Forty times a year a vessel is needed to catch the first saline eluate from twelve columns, and to carry their rack while they drip. From its middle, the drips fall at x ±14.75 and ±44.25 and y 0 and ±28.3; the rack's underside measures 128 x 84 mm, or 153 mm long over the two ears that take its pins, weighs up to 1.5 kg loaded, and drops over guide pins of 4 and 5 mm at x -70.5 and 70.5, y 8, each seated 10 mm deep. M4 screws come up through the tray below at (-70, -30) and (70, 30), two M5 hose fittings at the rear lead to a drain pump and from a wash well whose outlet lies 124 mm above the tray, the rack may stand at most 35 mm above the tray, and the vessel must hold 150 mL if the pump fails.

The vessel is both a basin and a seat, so I mill it from one acetal plate: the basin has no seam that could leak, and saline doesn't harm it.

The basin measures 116 x 74 x 22 mm, about 188 mL. The outermost drips fall at least 8 mm inside its walls, and the rim still reaches under the rack by 5 mm along each side and 6 mm at each end. Corners of 8 mm radius suit the cutter and wipe clean.

A gutter 12 mm wide and 5 mm deep crosses the floor, and the drain port enters it at z 7. The floor beside it is level, so a film of liquid stays behind. The wash port enters higher, at z 24. With 150 mL in the vessel the liquid stands at z 26, over this port, but it can't run out there, because the hose rises to the wash well.

With 4 mm under the gutter, the height comes to 31 mm. At 156 mm long, the block leaves solid ends for the pins and the screws. The pins' holes are 0.04 mm undersize, so they grip.

The part in OpenSCAD (millimetres):

```openscad
// Waste vessel.

$fn = 96;
eps = 0.01;

PITCH = [[3, 0.5], [4, 0.7], [5, 0.8], [6, 1]];
TAP_DRILL = [[3, 2.5], [4, 3.3], [5, 4.2], [6, 5]];
POINT = tan(31);  // height of a 118 degree drill point, over its radius
TIGHT = 0.02;
GUIDE_PIN_X = 70.5;
GUIDE_PIN_Y = 8;
GUIDE_PIN_SEAT = 10;
GUIDE_PINS = [[4, [-GUIDE_PIN_X, GUIDE_PIN_Y]], [5, [GUIDE_PIN_X, GUIDE_PIN_Y]]];  // by diameter: unequal and off the middle, so the column rack goes on one way round only
function guide_pin_hole(d) = d - 2 * TIGHT;  // in acetal
WASTE = [156, 90, 31];
WASTE_POCKET = [116, 74, 22];
WASTE_SCREWS = [[-70, -30], [70, 30]];
SUMP = [12, 5];
DRAIN_Z = 7;
WASTE_PORTS = [[0, DRAIN_Z], [38, 24]];  // to the drain pump, and from the wash well

length = WASTE[0];
width = WASTE[1];
height = WASTE[2];
inner_l = WASTE_POCKET[0];
inner_w = WASTE_POCKET[1];
depth = WASTE_POCKET[2];

module rounded_rectangle(l, w, r) {
    offset(r = r) square([l - 2 * r, w - 2 * r], center = true);
}

// Flat-bottomed hole, down from the origin.
module bored(d, depth) {
    translate([0, 0, -depth]) cylinder(d = d, h = depth + eps);
}

// Blind hole that ends in the drill's point.
module drilled(d, depth) {
    rotate_extrude()
        polygon([
            [0, -depth - POINT * d / 2],
            [d / 2, -depth],
            [d / 2, eps],
            [0, eps]
        ]);
}

// Blind thread, drilled two pitches deeper.
module tapped(thread, depth) {
    bored(thread, depth);
    drilled(lookup(thread, TAP_DRILL), depth + 2 * lookup(thread, PITCH));
}

difference() {
    linear_extrude(height) rounded_rectangle(length, width, 4);

    translate([0, 0, height - depth])
        linear_extrude(depth + eps) rounded_rectangle(inner_l, inner_w, 8);

    // gutter to the drain
    translate([0, 0, height - depth - SUMP[1]])
        linear_extrude(SUMP[1] + eps) rounded_rectangle(SUMP[0], inner_w, 5);

    for (p = WASTE_PORTS)
        translate([p[0], width / 2, p[1]])
            rotate([-90, 0, 0]) bored(5, (width - inner_w) / 2 + 2);

    for (pin = GUIDE_PINS)
        translate([pin[1][0], pin[1][1], height])
            drilled(guide_pin_hole(pin[0]), GUIDE_PIN_SEAT + 1);

    for (p = WASTE_SCREWS)
        translate([p[0], p[1], 0])
            rotate([180, 0, 0]) tapped(4, 9);
}
```
